- Joins an upright gear motor, a horizontal wheel axle and the floor plate of a soccer robot.
- Datum: where the two shafts cross; x outward along the axle, z up.
- Plate: top at z = −21.5, edge at x = 38.5; M3 screws from below at x = 33.5, ±11 sideways, 3 mm dowel between.
- Motor face at z = 21.5: pilot 22 × 2, M3 threads on a 31 mm circle.
- Axle bearings: 22 × 6 from x = 30.2, which also locates the axle lengthwise; 16 × 5 from x = 5.7, free lengthwise.
- Upright shaft: 10 mm. Bevel gears, 33 across: one from 11.4 to 23 outward, one from 11.4 to 23 down.
- Robot's centre at x = −38 (front pair −40, and 2 mm sideways, away from the next drive); the next drive stands 75° round it.
- Wheel parts begin at x = 45.
- Loads: 320 N radial on each bearing, 200 N inward.
- 160 a year.

Two bearings, a motor and a pair of gears must agree on one crossing point, so I cut the carrier from a single block of 7075. At 160 a year, milling needs no tool of its own.

A wall at the plate's edge holds the larger bearing. It is 10 mm thick over a 32 mm pier and 3 mm beyond. The seat leaves a 1.7 mm shoulder against inward blows, and two flanged M4 heads overlap the outer ring by 1 mm from outside.

The smaller bearing sits in a hanger under the roof. At 5.6 mm thick, the hanger just fits between the upright shaft and the axle's gear, with 0.4 mm on each side. Its 16 mm bore can be reached through the 19 mm hole in the wall, so both seats can be bored in line from one side.

The 4 mm roof carries the motor, with countersunk screws from below. Toward the robot's centre it narrows to 18 mm; at full width it would run into the next drive.

The part in build123d (millimetres):

```python
"""Gear carrier."""

import math
from build123d import *

PLATE_Z, PLATE_T = 23, 10
PLATE_TOP = PLATE_Z + PLATE_T
LEAD = 0.4  # lead-in chamfer of seats
PITCH = {2: 0.4, 2.5: 0.45, 3: 0.5, 4: 0.7, 6: 1}
CLEARANCE = {2: 2.4, 3: 3.4, 4: 4.5}
SUNK_HEAD = 2.24
BEARINGS = {  # bore, outside, width, inner ring
    6900: (10, 22, 6, 13.8), 688: (8, 16, 5, 10.6), 686: (6, 13, 5, 8.2), 695: (5, 13, 4, 7.6), 684: (4, 9, 4, 5.6)}
AXLE_D, AXLE_SEAT, AXLE_BEARING_W, _ = BEARINGS[6900]
TAIL_D, TAIL_OUTSIDE, TAIL_BEARING_W, _ = BEARINGS[688]
DOWEL_L = 10
DOWEL_SLIP = 3.04
WHEEL_R = 54.5
CARRIER_W, CARRIER_FACE, CARRIER_TOP = 53, 38.5, 21.5  # its face lies flush with the plate's edge
CARRIER_FOOT = PLATE_TOP - WHEEL_R
CARRIER_WALL, CARRIER_WEB, CARRIER_PIER, CARRIER_ROOF = 10, 3, 32, 4
CARRIER_TAIL, CARRIER_TAIL_W, CARRIER_SHOULDER = 20, 18, 2  # the roof narrows toward the centre
CARRIER_SCREW_Y, CARRIER_SCREW_DEPTH = 11, 7.5
HANGER_IN, HANGER_OUT, HANGER_W = 5.4, 11, 21  # holds the axle's second bearing, 25 behind the first
SEAT_SHOULDER_D = 19
BEARING_SCREW_R, BEARING_SCREW_ANGLE, BEARING_SCREW_SINK, BEARING_COUNTERBORE = 14.7, 35, 2.3, 10  # two heads keep the outer ring in
SEAT_DEPTH = BEARING_SCREW_SINK + AXLE_BEARING_W
PILOT_D, PILOT_L, MOTOR_SCREW_R = 22, 2, 15.5  # gearhead face: four M3 on a 31 circle
PILOT_DEPTH, ROOF_HOLE = PILOT_L + 0.5, AXLE_D + 0.8
DOWN = (Align.CENTER, Align.CENTER, Align.MAX)


def polar(radius, angle):
    return radius * math.cos(math.radians(angle)), radius * math.sin(math.radians(angle))


CARRIER_DOWEL = (CARRIER_FACE - CARRIER_WALL / 2, 0)
CARRIER_SCREWS = [(CARRIER_DOWEL[0], side * CARRIER_SCREW_Y) for side in (-1, 1)]
MOTOR_SCREWS = [polar(MOTOR_SCREW_R, 90 * k) for k in range(4)]
BEARING_SCREWS = [polar(BEARING_SCREW_R, BEARING_SCREW_ANGLE + 180 * k) for k in range(2)]


def bore(d, depth):
    """A flat-bottomed hole, down from the present locations."""
    Cylinder(d / 2, depth, align=DOWN, mode=Mode.SUBTRACT)


def seat(d, depth, lead=LEAD):
    """A bore with a lead-in."""
    bore(d, depth)
    Cone(d / 2, d / 2 + lead, lead, align=DOWN, mode=Mode.SUBTRACT)


def tapped(d, depth):
    """A blind thread; its core hole runs three pitches deeper."""
    bore(d, depth)
    bore(d - PITCH[d], depth + 3 * PITCH[d])


def countersunk(d, depth):
    bore(CLEARANCE[d], depth)
    Cone(d / 2, SUNK_HEAD * d / 2, (SUNK_HEAD - 1) * d / 2, align=DOWN, mode=Mode.SUBTRACT)


def from_below(*points, z=0):
    return Locations(*[Pos(x, y, z) * Rot(180, 0, 0) for x, y in points])


def from_side(x, z):
    """On a face that looks along +x."""
    return Locations(Pos(x, 0, z) * Rot(0, 90, 0))


def carrier_roof():
    with BuildSketch() as roof:
        half = [(CARRIER_FACE, CARRIER_W / 2), (CARRIER_SHOULDER, CARRIER_W / 2), (-CARRIER_TAIL, CARRIER_TAIL_W / 2)]
        Polygon(*half, *[(x, -y) for x, y in reversed(half)], align=None)
        fillet(roof.vertices().filter_by_position(Axis.X, -CARRIER_TAIL, CARRIER_SHOULDER), 4)
    return roof.sketch


under = CARRIER_TOP - CARRIER_ROOF
with BuildPart() as carrier:
    extrude(Pos(0, 0, under) * carrier_roof(), CARRIER_ROOF)
    with BuildSketch(Plane.XY.offset(CARRIER_FOOT)) as wall:
        with Locations((CARRIER_FACE, 0)):
            Rectangle(CARRIER_WEB, CARRIER_W, align=(Align.MAX, Align.CENTER))
            Rectangle(CARRIER_WALL, CARRIER_PIER, align=(Align.MAX, Align.CENTER))
        fillet(wall.vertices().group_by(Axis.X)[1].sort_by(Axis.Y)[1:3], 5.5)
    extrude(amount=under - CARRIER_FOOT)
    with Locations((HANGER_IN, 0, -HANGER_W / 2)):
        Box(HANGER_OUT - HANGER_IN, HANGER_W, under + HANGER_W / 2, align=(Align.MIN, Align.CENTER, Align.MIN))
    with from_side(CARRIER_FACE, 0):  # seat of the 6900 bearing
        seat(AXLE_SEAT, SEAT_DEPTH)
        bore(SEAT_SHOULDER_D, CARRIER_WALL)
    with Locations(Plane.YZ.offset(CARRIER_FACE)), Locations(*BEARING_SCREWS):
        bore(BEARING_COUNTERBORE, BEARING_SCREW_SINK)
        bore(4, CARRIER_WALL)
    with Locations(Pos(HANGER_IN, 0, 0) * Rot(0, -90, 0)):  # the 688 bearing floats here, bored in line with the other seat
        seat(TAIL_OUTSIDE, HANGER_OUT - HANGER_IN)
    with Locations((0, 0, CARRIER_TOP)):
        seat(PILOT_D, PILOT_DEPTH)
        bore(ROOF_HOLE, CARRIER_ROOF)
    with from_below(*MOTOR_SCREWS, z=under):
        countersunk(3, CARRIER_ROOF)
    with from_below(*CARRIER_SCREWS, z=CARRIER_FOOT):
        tapped(3, CARRIER_SCREW_DEPTH)
    with from_below(CARRIER_DOWEL, z=CARRIER_FOOT):
        seat(DOWEL_SLIP, DOWEL_L / 2)

result = carrier.part
```
